- Houses the rolling ball that keeps one end of a small robot off the floor. The ball must turn freely in any direction and stay in when the robot is lifted.
- Datum: the cup's top face, on the ball's axis. A flat cover lies on it, 1.2 mm thick, then the 1.6 mm deck. Both have 2.4 mm holes, 8.5 mm to each side of the axis.
- The steel ball is 12 mm across, with its centre 7 mm down. The floor is 13.2 mm down.
- Four 4 mm steel balls run between it and the cover, 6.3 mm from the axis, midway between the screw directions and the robot's centre line.
- A floor sensor stands 9 mm from the axis, toward the robot's middle.
- Load up to 1.8 N, with dust from floors. 10,000 a year.

Steel balls rubbing in a dry, dusty socket call for acetal, which slides well without grease. The socket has 0.15 mm of play on the radius. It narrows at the bottom to four claws that reach in to 11 mm, so the 12 mm ball goes in from above and can't fall through. The claws end 2.8 mm above the floor.

The small balls sit in pockets of 2.1 mm radius, which reach 8.4 mm from the axis. A round cup with 0.8 mm of closed wall outside them would touch the floor sensor. So the cup stays at 16.6 mm, and the pockets open through its wall. These windows are 3.1 mm wide at the sill and about 3.6 mm at the top, which still cages a 4 mm ball.

Everything opens upward, so a plain two-part mould does it. The windows' sides lean 3° where its halves shut on each other.

Two ears take 2.2 mm tapping screws in 1.8 mm holes, with about 1.4 mm of wall left beside the ball.

The part in CadQuery (millimetres):

```python
"""Caster cup. Open at the top, z = 0. The lip holds the large ball; four windowed pockets hold the small ones."""

from math import acos, cos, radians, sin, tan
import cadquery as cq

DECK_T = 1.6
FINE_DRAFT = 0.6
SHUT_OFF = 3  # lean of the edges where a mould's halves shut on each other
TYRE_D = 42
MOTOR_H = 10
CASTER_PITCH = 17
BALL_D, BALL_PLAY, BALL_LIFT = 12, 0.15, 0.2
SMALL_BALL_D, SMALL_BALLS, SMALL_BALL_R, POCKET_PLAY = 4, 4, 6.3, 0.1
WINDOW_W, WINDOW_H = 3.1, 5  # wide at the sill
CUP_D, CUP_H, CUP_LIP_D = 16.6, 9.6, 11
CLAW_W, CLAW_D, CLAW_H = 6.4, 15, 0.8
CUP_EAR_D, CUP_EAR_H = 5.2, 7.5
CUP_PILOT = 1.8
COVER_T = 1.2
AXLE_Z = TYRE_D / 2
LOWER_TOP = AXLE_Z - MOTOR_H / 2
LOWER_Z = LOWER_TOP - DECK_T
CUP_Z = LOWER_Z - COVER_T
BALL_Z = BALL_D / 2 + BALL_LIFT


def row(count, pitch):
    return [(k - (count - 1) / 2) * pitch for k in range(count)]


CASTER_EARS = [(0, y) for y in row(2, CASTER_PITCH)]

socket, centre = BALL_D / 2 + BALL_PLAY, BALL_Z - CUP_Z
claw_profile = (
    cq.Sketch()
    .rect(CUP_D, CLAW_W, angle=45)
    .rect(CUP_D, CLAW_W, angle=135)
    .circle(CLAW_D / 2, mode="i")
    .clean()
)
claws = cq.Workplane("XY", origin=(0, 0, -CUP_H)).placeSketch(claw_profile).extrude(-CLAW_H)

lip_angle = acos(CUP_LIP_D / 2 / socket)
lip = (CUP_LIP_D / 2, centre - socket * sin(lip_angle))
cavity = (
    cq.Workplane("XZ")
    .moveTo(*lip)
    .lineTo(lip[0], -CUP_H - CLAW_H)
    .lineTo(0, -CUP_H - CLAW_H)
    .lineTo(0, 0)
    .lineTo(socket - centre * tan(radians(FINE_DRAFT)), 0)
    .lineTo(socket, centre)
    .threePointArc((socket * cos(lip_angle / 2), centre - socket * sin(lip_angle / 2)), lip)
    .close()
    .revolve(360, (0, 0, 0), (0, 1, 0))
)

pocket = SMALL_BALL_D / 2 + POCKET_PLAY
pockets = (
    cq.Workplane("XY")
    .polarArray(SMALL_BALL_R, 45, 360, SMALL_BALLS)
    .circle(pocket + WINDOW_H * tan(radians(FINE_DRAFT)))
    .extrude(-WINDOW_H, taper=FINE_DRAFT)
)
windows = (
    cq.Workplane("XY", origin=(0, 0, -WINDOW_H))
    .polarArray(SMALL_BALL_R, 45, 360, SMALL_BALLS)
    .rect(2 * pocket + 2, WINDOW_W)
    .extrude(WINDOW_H, taper=-SHUT_OFF)
)
pilots = (
    cq.Workplane("XY")
    .pushPoints(CASTER_EARS)
    .circle(CUP_PILOT / 2)
    .extrude(-CUP_EAR_H, taper=FINE_DRAFT)
)

cup = (
    cq.Workplane("XY")
    .circle(CUP_D / 2)
    .extrude(-CUP_H, taper=FINE_DRAFT)
    .pushPoints(CASTER_EARS)
    .circle(CUP_EAR_D / 2)
    .extrude(-CUP_EAR_H, taper=FINE_DRAFT)
    .union(claws)
    .cut(cavity)
    .cut(pockets)
    .cut(windows)
    .cut(pilots)
)

result = cup
```
